- Job: carries one support of a drone's main landing gear between two upright frames.
- Datum: the midpoint between the frames, on the line of their screws.
- Frames: their facing sides stand 144 mm apart. Each has two 6.6 mm holes for M6 screws, 10 mm either side of the datum. The frames are 4 mm thick and the screws are 16 mm long.
- Gear: two M8 screws come up from below, 63.5 mm fore and aft of the datum, and reach about 18 mm into the block. Round spacers, 16 mm across, press on its underside, 14 mm below the datum.
- Load: 15 kN upward in a landing on one wheel, shared by the spacers. On the opposite side the screws pull down with about 9.5 kN.
- Room: 25 mm outboard, 20 mm inboard, 28 mm above the datum.
- Damp air and some fuel.
- 48 a year.

The load enters close to the frames, so the block is mostly a short shear piece at each end. I saw it from 36 x 28 mm bar, 144 mm long, which fills the gap between the frames.

Each spacer stands 8.5 mm from a frame. Half of 15 kN there bends the middle by 7.5 kN × 8.5 mm = 64 N m. Three 24 mm holes through the middle leave 12 mm of width, and the stress is still only 64,000 / 1,568 = 41 MPa. They take out weight where little is carried.

The M8 threads run right through, so the screws get their full 18 mm. The M6 threads in each end are 15 mm deep and pass the M8 hole with 3 mm of metal between. 6061-T6 is enough at these stresses. The block is anodised against damp, with the threads masked.

The part in CadQuery (millimetres):

```python
"""Gear block."""

import cadquery as cq

SPAR_X = 235

GEAR_BOLTS = [(x, 120) for x in (-63.5, 63.5)]
MAIN_SPAR = (46, 74, 4)
FORK_GAP, FORK_T = MAIN_SPAR[0] + 0.6, 6  # the spars slide in between the spar frame and its cheek
FRAMES = {"Firewall": (-370, 12), "Rear frame": (-76, 4), "Gear frame": (72, 4), "Spar frame": (SPAR_X - FORK_GAP / 2 - FORK_T, FORK_T), "Spar cheek": (SPAR_X + FORK_GAP / 2, FORK_T), "Tank frame": (470, 9), "Bay frame": (845, 9),
          "Battery frame": (1250, 9), "Steering frame": (1395, 9), "Nose frame": (1625, 9)}  # rear face, thickness
GEAR_BLOCK = (36, 28)
GEAR_SCREWS = (-10, 10)
GEAR_BLOCK_HALF, GEAR_BLOCK_HOLES, GEAR_BLOCK_HOLE_D, GEAR_BLOCK_THREAD = FRAMES["Gear frame"][0], (-28, 0, 28), 24, 15

block = (
    cq.Workplane("XY")
    .box(2 * GEAR_BLOCK_HALF, *GEAR_BLOCK)
    .faces(">Z").workplane(origin=(0, 0, 0))
    .pushPoints([(x, 0) for x, _ in GEAR_BOLTS])
    .hole(8)
    .faces(">Z").workplane(origin=(0, 0, 0))
    .pushPoints([(x, 0) for x in GEAR_BLOCK_HOLES])
    .hole(GEAR_BLOCK_HOLE_D)
)
for end in (">X", "<X"):
    block = (
        block.faces(end).workplane(origin=(0, 0, 0))
        .pushPoints([(y, 0) for y in GEAR_SCREWS])
        .hole(6, GEAR_BLOCK_THREAD)
    )

result = block
```
